This part fixes a prosthetic finger to the hand's frame and carries its knuckle. Datum: x forward, z toward the palm, y = 0 in the finger's mid-plane.
- The knuckle turns on a 2.5 mm pin at x 0, z 4.5, held in the cheeks of a segment 9.1 mm apart. It bends 90° toward the palm. The segment's palm wall, slotted 5 mm wide, then swings over this part.
- Two 1.5 mm couplers pivot on a fixed 2 mm pin at x 4.4, z 0.55. Their inner faces are 2.75 mm either side of mid-plane.
- Frame pocket: 9.3 wide from x −19.65 forward, floor z −0.2; behind it 7.7 wide to x −27.8, floor z −1.2. M2 threads at x −16.5 and −24.
- A 20 N side knock acts at x 64.
- A drive link pushes the segment round the knuckle from behind. With its servo stalled on an open finger, it loads the knuckle with 160 N forward and 100 N toward the palm.
- 100 a year, indoors.

The side knock decides the shape. Just behind the knuckle the web is 8.6 mm wide and 6 mm high, so 20 N × 71 mm on 74 mm³ gives 19 MPa, well inside what PLA bears. The bearing is as wide as the web and leaves 0.25 mm on each side in the 9.1 mm fork.

Above the web runs a 3.8 mm rib. Its nose stands in the open segment's 5 mm slot with 0.6 mm free on each side, and the curled segment's palm wall stays 0.8 mm above its top. Gussets lead the rib into the foot.

The foot fills the wider pocket. A narrower spur drops 1 mm behind the pocket's step and carries the second screw. The step takes the link's 160 N forward pull on 7.4 mm², at 22 MPa; a push backward lands on the foot's rear shoulders. The link's lift pries about the spur's rear end: (100 N × 27.4 mm − 160 N × 5.2 mm) / 10.9 mm puts 175 N on the front screw if it holds alone, well within an M2 screw, and its thread in the frame must hold as much. A 5 mm wide lug in front holds the couplers' pin.

It is filament-printed upside down on its flat top, so side bending runs along the layers. The knuckle bore is reamed to 2.6 mm to run free, and the coupler pin's to 1.985 mm to grip.

The model, in CadQuery:

```python
"""Deep finger base."""

import math
import cadquery as cq

PIN_TIGHT = 1.985
ROOT_FREE = 2.6
PLAY = 0.25
LEAD_IN = 0.3
M2_CLEAR = 2.4
M2_HEAD = 4.4
KNUCKLE = (0, 4.5)
FORK_GAP = 9.1
RIB = 3.8
BARREL = 3
HUB = FORK_GAP - 2 * PLAY
RIB_KEEL, RIB_WEB, GUSSET = -1, 5, 5  # underside of the rib, top of the web that widens it there, and the gussets at its root
FOOT, FOOT_WIDTH, FOOT_FLOOR, FOOT_SEAT = (-19.5, -12), 9, 2.2, 2.2
SPUR_END, SPUR_WIDTH, SPUR_FLOOR, SPUR_TOP = -27.4, 7.4, 1.2, 5.4  # the foot's spur hooks behind a step of the frame and takes a second screw
FOOT_SCREWS = [(-16.5, FOOT_FLOOR), (-24, SPUR_FLOOR)]
FOOT_DROP = {"index": 2.4, "middle": 0, "ring": 0, "little": 2.4}  # how much deeper a foot stands in the frame where a steep drive link pries at it; this part serves the index and little fingers
TIP_LUG = 5
BASE_CRANK = (5.9, -42)
PEDESTAL = (SPUR_END - 0.4, -11.6)


def polar(centre, radius, angle):
    return (centre[0] + radius * math.cos(math.radians(angle)), centre[1] + radius * math.sin(math.radians(angle)))


BASE_PIN = polar(KNUCKLE, *BASE_CRANK)


def foot_screws(name):
    """Where a finger's two screws enter the frame."""
    return [(x, z - FOOT_DROP[name]) for x, z in FOOT_SCREWS]


def block(x, width, z):
    return cq.Workplane("XY", origin=(x[0], 0, z[0])).box(x[1] - x[0], width, z[1] - z[0], centered=(False, True, False))


def cross_bore(point, width, d):
    """A hole from face to face, with a lead-in at each open mouth."""
    r, y = d / 2, width / 2
    profile = [(0, -y), (r + LEAD_IN, -y), (r, LEAD_IN - y), (r, y - LEAD_IN), (r + LEAD_IN, y), (0, y)]
    return cq.Workplane("XY", origin=(point[0], 0, point[1])).polyline(profile).close().revolve(360, (0, 0, 0), (0, 1, 0))


def prism(points, width, discs=()):
    """A side view, drawn in x and z, with discs (centre, radius) on it."""
    shape = cq.Workplane("XZ").polyline(points).close().extrude(width / 2, both=True)
    for centre, radius in discs:
        shape = shape.moveTo(*centre).circle(radius).extrude(width / 2, both=True)
    return shape


name = "index"

top, screws = KNUCKLE[1] + BARREL, foot_screws(name)
foot_floor, spur_floor = (z for _, z in screws)
keel = [(FOOT[1], foot_floor), (PEDESTAL[1] + 0.3, foot_floor), (-10.2, RIB_KEEL)]

gussets = (
    cq.Workplane("XY", origin=(0, 0, RIB_WEB))
    .polyline([(FOOT[1], -HUB / 2), (FOOT[1] + 1, -HUB / 2), (FOOT[1] + GUSSET, -RIB / 2), (FOOT[1] + GUSSET, RIB / 2), (FOOT[1] + 1, HUB / 2), (FOOT[1], HUB / 2)])
    .close()
    .extrude(top - 0.6 - RIB_WEB)
)

base = (
    block(FOOT, FOOT_WIDTH, (foot_floor, top))
    .edges("|X and >Z")
    .fillet(1)
    .union(block((SPUR_END, FOOT[0]), SPUR_WIDTH, (spur_floor, SPUR_TOP)))
    .union(prism([(FOOT[1], top), *keel, (2.8, RIB_KEEL), (5.2, 2.3), (4.4, 5), (0, top)], RIB))
    .union(prism([(FOOT[1], RIB_WEB), *keel, (0, RIB_KEEL), (1.2, 3.6), (0, RIB_WEB)], HUB, [(KNUCKLE, BARREL)]))
    .union(prism([(0, RIB_KEEL), (BASE_PIN[0], RIB_KEEL), (BASE_PIN[0], 2.5), (0, 2.5)], TIP_LUG, [(BASE_PIN, 2.3)]))
    .union(gussets)
    .cut(cross_bore(KNUCKLE, HUB, ROOT_FREE))
    .cut(cross_bore(BASE_PIN, TIP_LUG, PIN_TIGHT))
)
for x, z in screws:
    base = (
        base.copyWorkplane(cq.Workplane("XY", origin=(0, 0, top)))
        .pushPoints([(x, 0)])
        .cboreHole(M2_CLEAR, M2_HEAD, top - z - FOOT_SEAT)
    )

result = base
```
